A servo motor drives a machine slide through an 8 mm pitch HTD belt, 25 mm wide, on 36 teeth. Distances are in front of the motor's mounting face: the belt's middle is at 58.5 mm and the plain 35 mm shaft ends at 79 mm. The pulley is held by two pairs of bought taper rings, 35 × 40 mm and 7 mm long a pair, which lie from 58 to 72 mm. A flange in front of it presses them with eight M5 screws on a 59 mm circle. Two thin side rims, 82 mm in bore and 1.5 mm thick, keep the belt on and must be fixed for good. Peak torque is 35 Nm, reversing, and the belt may pull 4,400 N. Make 4,000 a year.

The rings press hard on the bore and the threads carry the clamping, so the pulley is C45 steel, turned.

Thirty-six teeth of 8 mm give 91.67 mm on the pitch line and 90.3 mm over the tips. The grooves are round-bottomed, 2.6 mm in radius and 3.6 mm deep, so they can be drilled and the tips then milled to 0.8 mm radius. The toothed face is 28 mm wide, 1.5 mm more than the belt on each side.

From the front, a 40 mm bore 16.5 mm deep takes the taper rings and ends in a shoulder at 58 mm. Behind it a 35.05 mm bore guides the pulley on the shaft. The M5 threads leave 7 mm of wall to the ring bore.

Each end has a 2 mm seat of 82.06 mm, just under the groove floors. The rim presses on, and the seat's edge is rolled over it.

The model, in CadQuery:

```python
"""Pulley. Z is the shaft's axis, 0 at the motor's mounting face and negative in front of it."""

import math
import cadquery as cq

LEAD = 0.5
TAP_DRILL = {2: 1.6, 3: 2.5, 4: 3.3, 5: 4.2, 6: 5, 8: 6.8}
TAP_RUNOUT = 0.5  # drilled depth past a thread, in diameters
TEETH, PULLEY_D, PULLEY_FRONT, PULLEY_BACK = 36, 90.3, -74.5, -42.5
GROOVE_R, TOOTH_DEPTH, TIP_R, TOOTH_ANGLE = 2.6, 3.6, 0.8, 7.5
STAKE_LIP, STAKE_GROOVE = 0.6, 1.4  # the seats' edges are rolled over the rims
RIM_BORE = 82
RIM_SEAT = 2
RIM_T = 1.5
RIM_FIT = 0.06
CLAMP_R = 29.5
CLAMP_SCREWS = 8
CLAMP_ANGLE = 22.5
PULLEY_BORE = 35.05
LOCK_D = 40
LOCK_FLOOR = -58


def level(z):
    return cq.Workplane("XY", origin=(0, 0, z))


def revolved(points):
    """A round piece from its half section (r, z)."""
    return cq.Workplane("XZ").polyline(points).close().revolve(360, (0, 0, 0), (0, 1, 0))


def tapped(z, m, depth):
    """The tool for a tapped hole on the axis, from the front face at z; its pilot goes deeper."""
    r, end = TAP_DRILL[m] / 2, depth + TAP_RUNOUT * m + 1
    tip = end + r * math.tan(math.radians(20))
    return revolved([(0, z), (m / 2, z), (m / 2, z + depth), (r, z + depth), (r, z + end), (0, z + tip)])


RIM_SHAFT, CLAMP_THREAD = RIM_BORE + RIM_FIT, 12.5
TEETH_FRONT = PULLEY_FRONT + RIM_SEAT
TEETH_BACK = PULLEY_BACK - RIM_SEAT
PULLEY_BORE_CUT = [(LOCK_D / 2 + LEAD, PULLEY_FRONT), (LOCK_D / 2, PULLEY_FRONT + LEAD), (LOCK_D / 2, LOCK_FLOOR), (PULLEY_BORE / 2, LOCK_FLOOR),
                   (PULLEY_BORE / 2, PULLEY_BACK - LEAD), (PULLEY_BORE / 2 + LEAD, PULLEY_BACK)]


def pulley_teeth():
    width = TEETH_BACK - TEETH_FRONT
    grooves = (
        level(TEETH_FRONT)
        .polarArray(PULLEY_D / 2 - TOOTH_DEPTH + 2 * GROOVE_R, TOOTH_ANGLE, 360, TEETH)
        .slot2D(4 * GROOVE_R, 2 * GROOVE_R)
        .extrude(width)
    )
    return (
        level(TEETH_FRONT)
        .circle(PULLEY_D / 2)
        .extrude(width)
        .cut(grooves)
        .edges("|Z")
        .filter(lambda e: math.hypot(e.Center().x, e.Center().y) > PULLEY_D / 2 - 0.01)
        .fillet(TIP_R)
    )


def pulley_blank():
    shaft = level(PULLEY_FRONT).circle(RIM_SHAFT / 2).extrude(PULLEY_BACK - PULLEY_FRONT)
    bore = revolved([(0, PULLEY_FRONT), *PULLEY_BORE_CUT, (0, PULLEY_BACK)])
    drill = tapped(PULLEY_FRONT, 5, CLAMP_THREAD).val()
    clamp_holes = (
        cq.Workplane("XY")
        .polarArray(CLAMP_R, CLAMP_ANGLE, 360, CLAMP_SCREWS)
        .eachpoint(lambda loc: drill.moved(loc), True)
    )
    return pulley_teeth().union(shaft).cut(bore).cut(clamp_holes)


part = pulley_blank()
seat, proud = RIM_SHAFT / 2, RIM_SEAT - RIM_T
for face, inward in ((PULLEY_FRONT, 1), (PULLEY_BACK, -1)):
    lip = level(face).circle(seat + STAKE_LIP).circle(seat - 0.5).extrude(inward * proud)
    edge = seat - 0.3
    groove = revolved([(edge - STAKE_GROOVE, face), (edge, face), (edge - STAKE_GROOVE / 2, face + inward * proud)])
    part = part.union(lip).cut(groove)

result = part
```
